Between the gantry beam of a cutting table and each of its two upright legs sits a joining piece that sets the beam square. The leg's top is 15 mm thick and 110 mm wide; its centre is the datum, with u pointing inward. It has M6 threads at u = 1, y = -40, 0 and 40 mm, and 8 mm dowels at u = 0, y = ±20. The beam's flat underside, 80 mm wide, lies 12 mm higher, with M6 threads at u = 19.5 and 41.5, y = ±18, and at one end of the beam dowels at u = 30.5, y = ±18. Dowels stand out 10 mm. A quick stop puts 850 N along y through each joint. One design serves both ends; 400 a year.

The leg must be screwed from above and the beam from below, so the piece is a flat plate that reaches inward past the leg: 60 x 110 x 12 mm. Weight passes straight down through it where beam and leg overlap.

The three leg screws end up under the beam or its edges, so their heads must vanish. Counterbores 7 mm deep swallow the 6 mm heads and leave 5 mm under them. The four beam screws pass through plain holes inboard of the leg, where a key reaches them.

Two tight holes for each pair of dowels would demand equal spacing in both parts. I ream one to 8 mm and make the other a slot, 8.03 wide and 10 long, pointing at the first. It still fixes the angle.

It is milled from 6061. Holes and slots are finished in one set-up, because their relation squares the beam.

The part in CadQuery (millimetres):

```python
"""Saddle, drawn where it sits at the right end of the beam: x = 1017.5 - u, and the leg's top lies at z = 93."""

import cadquery as cq

CLEARANCE = {2.5: 2.9, 3: 3.4, 4: 4.5, 5: 5.5, 6: 6.6, 8: 9, 10: 11}  # ISO 273 medium
COUNTERBORE = {3: 6.5, 4: 8, 5: 10, 6: 11}
HALF_BED = 970
PAD_T = 10
PAD_U = HALF_BED + PAD_T
DOWEL_D = 8
DOWEL_SLOT = (10, DOWEL_D + 0.03)  # of each pair of dowels, one stands in a reamed hole of the saddle and one in a slot that points to it
RAIL_20_TOP = 30
BEAM_ZS = (105, 215)
LEG_U, LEG_T, SADDLE_T, SADDLE_US, SADDLE_W = PAD_U + RAIL_20_TOP, 15, 12, (965, 1025), 110


def pair(pitch, middle=0):
    return (middle - pitch / 2, middle + pitch / 2)


def row(pitch, count, middle=0):
    return [middle + pitch * (k - (count - 1) / 2) for k in range(count)]


def grid(xs, ys):
    return [(x, y) for x in xs for y in ys]


LEG_DOWELS = grid([LEG_U + LEG_T / 2], pair(40))
BEAM_DOWELS = grid([987], pair(36))
SADDLE_SCREWS = grid([LEG_U + LEG_T / 2 - 1], row(40, 3))
SADDLE_SCREW_GRIP = 5
BEAM_SCREWS = grid((976, 998), pair(36))

saddle = (
    cq.Workplane("XY", origin=(0, 0, BEAM_ZS[0]))
    .moveTo(sum(SADDLE_US) / 2, 0)
    .rect(SADDLE_US[1] - SADDLE_US[0], SADDLE_W)
    .extrude(-SADDLE_T)
    .edges("|Z")
    .fillet(3)
    .pushPoints(SADDLE_SCREWS)
    .cboreHole(CLEARANCE[6], COUNTERBORE[6], SADDLE_T - SADDLE_SCREW_GRIP)
    .pushPoints(BEAM_SCREWS)
    .hole(CLEARANCE[6])
    .pushPoints([LEG_DOWELS[0], BEAM_DOWELS[0]])
    .hole(DOWEL_D)
    .pushPoints([LEG_DOWELS[1], BEAM_DOWELS[1]])
    .slot2D(*DOWEL_SLOT, angle=90)
    .cutBlind(-SADDLE_T)
)

result = saddle
```
